When a robot carriage overruns its track, a buffer at each side strikes it with up to 63 kN along the direction of travel, through a round nose 50 mm across. This piece receives the blow: it is welded at the carriage's end into the corner between the deck's underside and the outer face of a side plate, and from that corner the nose's centre lies 120.5 mm outward and 91.9 mm down. The deck overhangs by 150.5 mm, the side plate hangs down 281.9 mm, and 160 pieces are needed a year.

The blow comes square onto the face of the plate, so thickness matters most. If the deck's edge alone held it, 63 kN × 91.9 mm = 5.8 kN·m would bend a section 148 wide. At 31.75 mm thick that is 233 N/mm², under the 345 at which S355 of this thickness yields, and the weld along the side plate takes a share as well. A 19 mm plate would see 2.8 times as much.

It is 148 wide, because the nose reaches 145.5 out from the side plate and should land wholly on steel. That leaves only 2.5 mm beyond the nose, so the buffers must be set true. The depth of 200 gives a long weld down the side plate. The outer lower corner has a 60 mm radius that starts well below the nose.

The outline is plasma-cut from plate, and the piece is tumbled, then welded and painted.

The part in build123d (millimetres):

```python
"""End rib."""

from functools import cache
from build123d import *

END_RIB_T = 31.75
RIB_W = 148
RIB_H = 200


def outline(points):
    """A polygon; a third number rounds that corner."""
    with BuildSketch() as sketch:
        Polygon(*[p[:2] for p in points], align=None)
        for x, y, radius in (p for p in points if len(p) > 2):
            fillet(sketch.vertices().sort_by_distance((x, y, 0))[0], radius)
    return sketch.sketch


@cache
def make_end_rib():
    with BuildPart() as rib:
        extrude(outline([(0, 0), (0, -RIB_H), (RIB_W, -RIB_H, 60), (RIB_W, 0)]), END_RIB_T)
    return rib.part


result = make_end_rib()
```
